Needed: the part of an optical encoder that aims its light, shuts out dust and carries the main board. z = 0 is the mounting plane, positive to the rear.

Below is a round metal body, 52 across, its rear face at z = 5.5, with two 2.5 holes at radius 23 (120 and 240 degrees) and three M2.5 threads at radius 22.5 (from 60 degrees). The main board, 55 across, has its underside at z = 16 and the same hole pattern; its screws go through to the body. A 9 hole in its middle lets in the screw that holds the encoder on the motor's shaft. An eight-way socket, 2.2 x 10.6, hangs 4.3 below the board at x = 22.3 and must meet pins 2.5 mm before it is home.

The LED, a TO-46, has a 4.7 can, a 5.4 flange with an index tab up to 1.2 long, and a length of 4.6. It shines forward at x = 15 onto a turning glass disc, 36 across, from z = 8.5 to 9.5. The inside reaches the motor's temperature. 12,000 a year.

One moulding can be wall, spacer and lamp holder, which leaves nothing to adjust. I use black PBT with 30% glass: it stays stiff when warm and soaks up stray light.

The wall is 1.5 thick and reaches down to z = 3.5, so it laps the body's edge by 2 mm with 0.15 of play, a long narrow path for dust. The board's 9 hole is open above the disc and would let dust in there, so a 14 mm disc of polyimide tape closes it once the shaft's screw is tight. The tape needs a 15 mm circle free of parts on the board's rear face, which I ask of the board's designer. Three columns take the board's screws and set its height.

A bridge across the top carries a sleeve for the LED, 4.8 in bore. The flange's seat lies 1 mm below the board, and the sleeve stops 1 mm above the disc. The LED's tab reaches 3.9 from the centre, and a plain round 5.7 recess ends at 2.85, which would hold the LED off that seat. So the recess has notches for the tab, 1.4 wide, 1 deep and out to 4.1 from the centre. A TO-46 has its tab at 45 degrees to the line of its two leads, and the board's holes for them lie along y; four notches take the tab on any side. They also let the LED in half a turn out, with its leads swapped, so the tab's place must be checked before the board goes on. A window in the bridge lets the socket through.

Two pegs, 3.5 mm long, go into the body. They engage 1 mm before the socket meets its pins, so the pins aren't bent by a blind fit. Shorter pegs on top locate the board. Everything draws along z, with 1 degree of draft on walls and pegs.

The part in CadQuery (millimetres):

```python
"""LED holder."""

import math
import cadquery as cq


def polar(radius, angle):
    return radius * math.cos(math.radians(angle)), radius * math.sin(math.radians(angle))


def lean(depth, angle):
    """How far a drafted wall moves over its depth."""
    return abs(depth) * math.tan(math.radians(angle))


def pattern(radius, count, start=0):
    return [polar(radius, start + 360 * k / count) for k in range(count)]


MOULD_DRAFT = 1
LEAD_IN = 0.5
CLEARANCE = {2: 2.2, 2.5: 2.7, 3: 3.4, 4: 4.5, 6: 6.6}
PLATE_D = 52
PLATE_REAR = 5.5
DISC_T = 1
DISC_SEAT = 8.5
TRACK_R = 15
BOARD_SCREWS = pattern(22.5, 3, 60)
HOLDER_WALL, HOLDER_PLAY, HOLDER_SKIRT, HOLDER_TOP = 1.5, 0.3, 3.5, 16
PEGS = pattern(23, 3)[1:]
PEG_D = 2.4
PEG_LENGTHS = (3.5, 2)
HEADER_X = 22.3
HEADER_WAYS = 8
HEADER_PITCH = 1.27
BOARD_SOCKET = (2.2, 4.3)
LED_CAN = 4.7
LED_FLANGE = 5.4
LED_NOTCH = (1.4, 4.1)  # for the index tab: width, and reach from the LED's centre


def half_section(points):
    """A profile through (radius, z) points, to be revolved about z."""
    return cq.Workplane("XZ").polyline(points).close()


LED_SEAT = HOLDER_TOP - 1


def peg(length):
    """A moulded peg with a lead-in, standing on z = 0."""
    tip = PEG_D / 2 - lean(length, MOULD_DRAFT)
    return half_section(
        [(0, 0), (PEG_D / 2, 0), (tip, length - LEAD_IN), (tip - LEAD_IN, length), (0, length)]
    ).revolve(360, (0, 0, 0), (0, 1, 0))


def make_led_holder():
    """The ring that keeps dust off the disc, spaces the main board and aims the LED."""
    inner = (PLATE_D + HOLDER_PLAY) / 2
    outer, depth = inner + HOLDER_WALL, HOLDER_TOP - HOLDER_SKIRT
    holder = half_section(
        [
            (inner, HOLDER_SKIRT),
            (outer, HOLDER_SKIRT),
            (outer - lean(depth, MOULD_DRAFT), HOLDER_TOP),
            (inner - lean(depth, MOULD_DRAFT), HOLDER_TOP),
        ]
    ).revolve(360, (0, 0, 0), (0, 1, 0))

    # Screw and peg columns, tied to the wall
    top = cq.Workplane("XY", origin=(0, 0, HOLDER_TOP))
    drop = PLATE_REAR - HOLDER_TOP
    screw_columns = top.pushPoints(BOARD_SCREWS).circle(2.9).extrude(drop, taper=MOULD_DRAFT)
    peg_columns = (
        cq.Workplane("XY", origin=(0, 0, HOLDER_TOP))
        .pushPoints(PEGS)
        .circle(1.9)
        .extrude(drop, taper=MOULD_DRAFT)
    )
    ties = (
        cq.Workplane("XY", origin=(0, 0, HOLDER_TOP))
        .polarArray(inner - 0.6, 60, 240, 5)
        .rect(2.6, 1.6)
        .extrude(drop, taper=MOULD_DRAFT)
    )
    holder = holder.union(screw_columns).union(peg_columns).union(ties)

    # Pegs locate it on the body before the header's pins meet their socket, and the main board on it
    body_peg = peg(PEG_LENGTHS[0]).rotate((0, 0, 0), (1, 0, 0), 180)
    board_peg = peg(PEG_LENGTHS[1])
    for x, y in PEGS:
        holder = holder.union(body_peg.translate((x, y, PLATE_REAR)))
        holder = holder.union(board_peg.translate((x, y, HOLDER_TOP)))

    # Bridge and sleeve for the LED
    bridge_z = HOLDER_TOP - HOLDER_WALL
    bridge = (
        cq.Workplane("XY", origin=(TRACK_R + 5.5, 0, bridge_z))
        .box(21, 16, HOLDER_WALL, centered=(True, True, False))
        .edges("|Z")
        .fillet(3)
        .intersect(
            cq.Workplane("XY", origin=(0, 0, bridge_z)).circle(inner + 0.5).extrude(HOLDER_WALL)
        )
    )
    sleeve = (
        cq.Workplane("XY", origin=(TRACK_R, 0, LED_SEAT))
        .circle(LED_CAN / 2 + HOLDER_WALL)
        .extrude(DISC_SEAT + DISC_T + 1 - LED_SEAT, taper=MOULD_DRAFT)
    )
    holder = (
        holder.union(bridge)
        .union(sleeve)
        .copyWorkplane(cq.Workplane("XY", origin=(TRACK_R, 0, HOLDER_TOP)))
        .cboreHole(LED_CAN + 0.1, LED_FLANGE + 0.3, HOLDER_TOP - LED_SEAT)
    )

    # Four notches for the LED's tab, which stands at 45 degrees to the line of its leads
    notch = cq.Workplane("XY").box(
        2 * LED_NOTCH[1], LED_NOTCH[0], HOLDER_TOP - LED_SEAT, centered=(True, True, False)
    )
    for turn in (45, 135):
        holder = holder.cut(
            notch.rotate((0, 0, 0), (0, 0, 1), turn).translate((TRACK_R, 0, LED_SEAT))
        )

    header = (
        cq.Workplane("XY", origin=(HEADER_X, 0, bridge_z))
        .box(
            BOARD_SOCKET[0] + 0.8,
            HEADER_WAYS * HEADER_PITCH + 1.2,
            HOLDER_WALL,
            centered=(True, True, False),
        )
        .edges("|Z")
        .fillet(0.5)
    )
    screw_holes = (
        cq.Workplane("XY", origin=(0, 0, PLATE_REAR))
        .pushPoints(BOARD_SCREWS)
        .circle(CLEARANCE[2.5] / 2 + lean(HOLDER_TOP - PLATE_REAR, 0.6))
        .extrude(HOLDER_TOP - PLATE_REAR, taper=0.6)
    )
    return holder.cut(header).cut(screw_holes)


result = make_led_holder()
```
